The food rack of a serving robot stands on two steel tubes hidden in the hands. It must rest on the steel and clear the plastic hand, and this small part makes the step between them.

Datum: the underside of the square tube, which is 25 mm high with 2 mm walls. Your part stands on the inside of the tube's floor, at 2 mm. It passes through a 12.3 mm hole in the upper wall and another in the hand, where it is bonded in to keep splashes out, and carries a flat stainless steel pad whose underside is at 32.5 mm. An M6 screw comes up through a 7 mm hole in the floor, runs through your part and pulls the pad down.

There are two on each hand, 34 mm apart. With full trays and a guest leaning on a front corner, the front one is pressed with about 850 N, while the screw of the rear one takes the pull. Food splashes get here. 600 a year.

The height is fixed: from 2 to 32.5 mm is 30.5 mm. What remains is a section that fits the 12.3 mm holes and takes the squeeze.

I make it a plain sleeve, 12 mm outside with a 7 mm bore, drilled and parted from stainless steel 304 bar and faced to length. Facing matters, since two of them carry one pad and a difference in length would tilt it. The outer edges have a 0.3 mm chamfer to find the holes.

Behind that chamfer the end face is 64 mm². Allowing 6 kN for the tightened screw, plus the 850 N, it sees about 107 MPa. Stainless steel 304 yields at 190 MPa or more, which leaves a factor of about 1.8. Plastic would creep under the screw and let the rack work loose. Aluminium 6061-T6 would take the squeeze and is easier to turn, but the pad is stainless, and salty food caught between hand and pad would eat away the small aluminium end that touches it.

The part in build123d (millimetres):

```python
"""Palm spacer. Stands on the palm tube's floor and carries the rack above the hand.
Stainless steel 304, because its upper end touches the stainless pad among splashes.
Drawn from its foot: z = 0 is the inside of that floor, 2 mm above the tube's underside."""

from build123d import *

PALM = 25
PALM_GAP = 7.5
PALM_HOLE = 7
PALM_SPACER_D = 12
SPACER_EDGE = 0.3
COLUMN_WALL = 2


def turned(*profile, mode=Mode.ADD):
    """Revolves a closed (radius, z) outline about z."""
    with BuildSketch(Plane.XZ) as outline:
        Polygon(*profile, align=None)
    revolve(outline.sketch, Axis.Z, mode=mode)


PALM_SPACER_L = PALM - COLUMN_WALL + PALM_GAP
outside = PALM_SPACER_D
bore = PALM_HOLE
length = PALM_SPACER_L
edge = SPACER_EDGE

with BuildPart() as piece:
    turned((bore / 2, 0), (outside / 2, 0), (outside / 2, length), (bore / 2, length))
    if edge:
        chamfer([e for e in piece.edges().filter_by(GeomType.CIRCLE) if e.radius > bore / 2 + 0.01], edge)

result = piece.part
```
